In a spring-applied motor brake, friction lining is pressed hot on both sides of a carrier, and this carrier is the part to design. It turns with the shaft and is clamped with 595 N to hold 13 N m.
- Hub: twenty external teeth, root radius 18.7 mm, tip radius 21 mm. A tooth is 3.9 mm wide at radius 18.4 and 2.3 mm at the tip. The carrier must slide on it freely.
- Lining: two rings, 68 mm inside and 88 mm outside, 1.9 mm thick each. They must not depend on adhesion alone.
- Three posts round the brake leave a circle of 89.5 mm.
- A magnet coil works close by; the carrier must not be drawn to it.
- The brake may stand closed for months in damp air.
- Yearly need: 20,000.

Stainless 304 answers both the magnet and the damp: it is hardly attracted, and it does not rust fast to its hub. The carrier is flat, so one blanking stroke cuts outline, spline and holes from 2 mm sheet.

With twenty teeth sharing 13 N m at a radius of about 20 mm, each takes 33 N on some 4.4 mm², or about 7.5 MPa. Thinner sheet would save little inertia and raise that pressure.

The toothed hole is 0.07 to 0.09 mm wider per flank than the hub, and its radii are 0.12 mm larger, so the disc slides. The price is about 0.4 degrees of play under the brake.

The outside matches the lining at 88 mm and clears the posts by 0.75 mm. Twelve 3.5 mm holes lie on the lining's mean radius of 39 mm. The compound flows through them and joins both rings. Each face passes half the torque, 167 N, through 115 mm² of these plugs: 1.4 MPa.

The part in CadQuery (millimetres):

```python
"""Brake disc."""

import cadquery as cq

DISC_D = 88
DISC_T = 2
LINING_ID = 68
LINING_KEYS = 12
LINING_KEY_D = 3.5
SPLINE_TEETH, SPLINE_RADII, SPLINE_WIDTHS, SPLINE_PLAY = 20, (18.7, 21), (3.9, 2.3), 0.06


def spline_outline(play):
    root, tip = SPLINE_RADII[0] + 2 * play, SPLINE_RADII[1] + 2 * play
    foot, crest, height = SPLINE_WIDTHS[0] / 2 + play, SPLINE_WIDTHS[1] / 2 + play / 2, tip - root + 0.3
    return (
        cq.Sketch()
        .circle(root)
        .parray(root - 0.3, 0, 360, SPLINE_TEETH)
        .polygon([(0, -foot), (height, -crest), (height, crest), (0, foot), (0, -foot)])
        .reset()
        .clean()
    )


spline = cq.Workplane("XY").placeSketch(spline_outline(SPLINE_PLAY)).extrude(DISC_T)

disc = (
    cq.Workplane("XY")
    .circle(DISC_D / 2)
    .polarArray((DISC_D + LINING_ID) / 4, 0, 360, LINING_KEYS)
    .circle(LINING_KEY_D / 2)
    .extrude(DISC_T)
    .cut(spline)
)

result = disc
```
